This part carries about 2 W of heat from a drone's motor controller into the aluminium motor mount below it. Measured outward along the arm from the motor's axis, the transistors sit in a row across the arm at 15 mm; the board's underside is 3 mm above the mount, and the board is held by only two screws, 2 mm inboard of the axis. Motor screw heads reach out to 11.7 mm, a slot for the motor leads begins at 18.5 mm, and the board is about 35 mm wide at the row; 480 pieces are needed a year, for a damp, vibrating pod.

A strip has to fit between the screw heads and the slot, which leaves 6.8 mm. I make it 5 mm wide, centred under the transistors, with at least 0.8 mm free on each side, and 26 mm long so that it stays within the board. Filled silicone sheet conducts heat, insulates and takes up small unevenness. It is laser-cut with 1 mm corners. At an assumed 3 W/m K, the path is 0.003 / (3 × 0.00013) = 7.7 K/W, so 2 W costs about 15 K. The 15 K holds only with full contact, and nothing would press a pad as thick as the 3 mm gap against the board. Sheet commonly varies by 10%, so a thin one would leave 0.3 mm of air, which adds 0.0003 / (0.026 × 0.00013) = 89 K/W. So the pad is 3.5 mm thick, in a soft grade with a modulus of about 0.2 MPa; even 10% thin, it is then still squeezed by 0.15 mm. Squeezed to 3 mm, it swells to about 5 × 3.5 / 3 = 5.8 mm wide, or 0.4 mm on each side, which the free 0.8 mm takes. At the full 0.5 mm it pushes with 0.2 × 0.5 / 3.5 × 130 = 3.7 N. The board's screws are 17 mm away, but on a board 1.6 mm thick that lifts the row of transistors by only about 3.7 × 17³ / (3 × 20000 × 12) = 0.03 mm.

The part in FreeCAD (millimetres):

```python
"""Thermal pad.

The origin is the middle of the pad's underside, on the mount's face, 15 mm outward from the motor's axis.
x runs outward along the arm, z up. MOUNT_TOP and ESC_Z are the heights of the mount's face and of the
board's underside, counted from the arm's centre line.
"""

import FreeCAD as App
import Part
from FreeCAD import Vector

MOUNT_TOP = -22
ESC_Z = -19
SQUEEZE = 0.5  # the pad is drawn free, so much thicker than the gap, and the board presses it down

pad = Part.makeBox(5, 26, ESC_Z - MOUNT_TOP + SQUEEZE, Vector(-5 / 2, -26 / 2, 0))
pad = pad.makeFillet(1, [e for e in pad.Edges if e.BoundBox.ZLength > 1])

result = pad
Part.show(result)
```
